- The front cover of a shop robot's body has a shallow mouth in its top edge, under a sensor. This piece closes the body there, so that nobody looks in and litter stays out.
- Datum: the middle of the cover's top edge, on its inside face, with the edge taken straight across the mouth.
- The mouth is an arc 380 mm wide that dips 10 mm.
- The inside face leans back 6 degrees toward the top, and curves back about 7 mm at 180 mm from the middle.
- A hood above has its lower edge 2 mm up and 9 mm back.
- A camera's stand begins 21 mm back.
- Load: wiping, and an odd finger.
- 170 a year, in the cover's colour.

From outside this should look like the cover's own edge turned inward, so its upper side repeats the mouth's arc. The ledge is about 3 mm thick and 18 mm deep in the middle, where its rear edge lies 17 mm behind the datum. That carries it 8 mm past the hood's edge and leaves 4 mm to the camera's stand. A 3 mm upstand along its rear edge fills the dish to the height of the cover's top and blocks the view in.

A flange reaches 20 mm below the cover's top and follows its leaning, curved inside face. It is 2.9 mm thick, with 0.1 mm left for glue, and needs no screws that would show.

The ends stop 180 mm from the middle, where the mouth is only 1 mm deep. A double-curved piece in this number doesn't pay for a mould, so it is printed in PA12, standing on end, and painted.

The model, in CadQuery:

```python
"""Mouth sill. The dished ledge that closes the body under the hood's chin.

Coordinates are the robot's: +x to its right, +y forward, z up from the floor. The datum lies at (0, 243, 654).
"""

import math
import cadquery as cq

WALL = 3  # the cover's, in formed ABS; the ledge and upstand match it
BOND = 0.1  # glue line
SIDE_CROWN, FRONT_CROWN = 2.5, 5  # degrees at which each crowned side ends
LOWER = ((273, 252, 285, -273, 33, 95), (654, 226, 246, -247, 33, 88))
MOUTH_HALF, MOUTH_DIP = 190, 10
SILL_Y = 226


def sin(a):
    return math.sin(math.radians(a))


def cos(a):
    return math.cos(math.radians(a))


def tan(a):
    return math.tan(math.radians(a))


def plan_at(rows, z):
    f = (z - rows[0][0]) / (rows[1][0] - rows[0][0])
    return [a + (b - a) * f for a, b in zip(*rows)][1:]


def front_plan(rows, z, inset):
    """The crowned front of the cover's plan at height z, closed straight across the middle of the body."""
    half, front, _, radius, _ = plan_at(rows, z)
    slant = math.hypot(1, (rows[1][2] - rows[0][2]) / (rows[1][0] - rows[0][0]))
    reach, r = front - inset * slant, radius - inset
    x = half - inset - r * cos(SIDE_CROWN) + r * sin(FRONT_CROWN)
    y = reach - x * tan(FRONT_CROWN / 2)
    return (
        cq.Workplane("XY", origin=(0, 0, z))
        .moveTo(-x, 0)
        .lineTo(x, 0)
        .lineTo(x, y)
        .threePointArc((0, reach), (-x, y))
        .close()
        .val()
    )


def lower_form(inset=0, past=0):
    heights = (LOWER[0][0] - past, LOWER[1][0] + past)
    return cq.Workplane(obj=cq.Solid.makeLoft([front_plan(LOWER, z, inset) for z in heights], True))


def segment(half, z, dip, depth):
    """An arc dipping below a cover's edge, filled up to the edge and extruded from y = 300 toward -y."""
    return (
        cq.Workplane("XZ", origin=(0, 300, 0))
        .moveTo(-half, z)
        .threePointArc((0, z - dip), (half, z))
        .close()
        .extrude(depth)
    )


top = LOWER[1][0]
flange = cq.Workplane("XY", origin=(0, SILL_Y, top - 20)).box(
    2 * (MOUTH_HALF - 10), 300 - SILL_Y, 20, centered=(True, False, False)
)
ledge = segment(MOUTH_HALF + 30, top, MOUTH_DIP + WALL, 300 - SILL_Y)
mouth = segment(MOUTH_HALF, top, MOUTH_DIP, 300 - SILL_Y - WALL)  # under the sensor notch

sill = (
    flange.cut(lower_form(2 * WALL, 5))  # bonding flange
    .union(ledge)
    .cut(mouth)
    .intersect(lower_form(WALL + BOND, 5))
    .intersect(flange)
)

result = sill
```
